This part joins a track sprocket to a gearbox shaft and passes up to 380 N m. Measured outward from the middle of the 20 mm thick sprocket, the 35 mm shaft runs from a shoulder at -33 mm to its end at +22 mm, with a 10 x 8 x 50 mm key and an M12 end screw under a 50 mm washer; the gearbox's face is at -36 mm. Sprockets wear out on steep ground, so a depot should be able to change one outward without pulling anything off the shaft. Mud and water reach it, and 600 are needed a year.

To let the sprocket come off alone, I put the flange on the gearbox side. The sprocket slides over a 60 mm spigot from outside and bolts to a 110 mm flange, 14 mm thick, by six M10 screws on an 86 mm circle. The 50 mm end washer is smaller than the spigot, so it stays in place.

The hub is 56 mm long, from the shaft's shoulder to 1 mm beyond its end, so that the washer clamps it. The key decides the material: 380 N m at 17.5 mm is 21.7 kN on 40 x 3 mm of flank, or 181 MPa. C45 carries that with more in hand than mild steel. At the bolt circle the force is 8.8 kN, or 1.5 kN a screw, which friction between the clamped faces holds.

It is turned from bar, then broached for the key, drilled and tapped.

The part in CadQuery (millimetres):

```python
"""Sprocket hub."""

import cadquery as cq

LEAD_IN = 0.8
SPROCKET_T = 20
SPROCKET_PCD = 86
SPROCKET_BOLTS = 6
DRIVE_HUB_D, DRIVE_HUB, DRIVE_FLANGE_D, DRIVE_FLANGE_T = 60, (-33, 23), 110, 14
OUTPUT_D = 35
OUTPUT_KEY = (10, 8, 50)


def keyway_top(bore, key):
    """Distance from the axis to the floor of a hub's keyway."""
    return bore / 2 + key[1] - key_depth(key) + 0.3


def key_depth(key):
    return {8: 5, 7: 4, 6: 3.5, 6.35: 3.6}[key[1]]


def bush_bore(low, high, d):
    """Corners of a bore with a lead-in at each end, from the top down."""
    return [(d / 2 + LEAD_IN, high), (d / 2, high - LEAD_IN), (d / 2, low + LEAD_IN), (d / 2 + LEAD_IN, low)]


(low, high), r, flange, seat = DRIVE_HUB, DRIVE_HUB_D / 2, DRIVE_FLANGE_D / 2, -SPROCKET_T / 2
back = seat - DRIVE_FLANGE_T

hub = (
    cq.Workplane("XZ")
    .polyline([(r - 1, low), (r, low + 1), (r, back), (flange - 1, back), (flange, back + 1), (flange, seat - 1), (flange - 1, seat), (r, seat),
               (r, high - 1), (r - 1, high), *bush_bore(low, high, OUTPUT_D)])
    .close()
    .revolve(360, (0, 0), (0, 1))
)

sprocket_holes = (
    cq.Workplane("XY", origin=(0, 0, back - 1))
    .polarArray(SPROCKET_PCD / 2, 30, 360, SPROCKET_BOLTS)
    .circle(10 / 2)
    .extrude(DRIVE_FLANGE_T + 2)
)

hub_keyway = cq.Workplane("XY").box(
    keyway_top(OUTPUT_D, OUTPUT_KEY), OUTPUT_KEY[0], 400, centered=(False, True, True)
)

result = hub.cut(sprocket_holes).cut(hub_keyway)
```
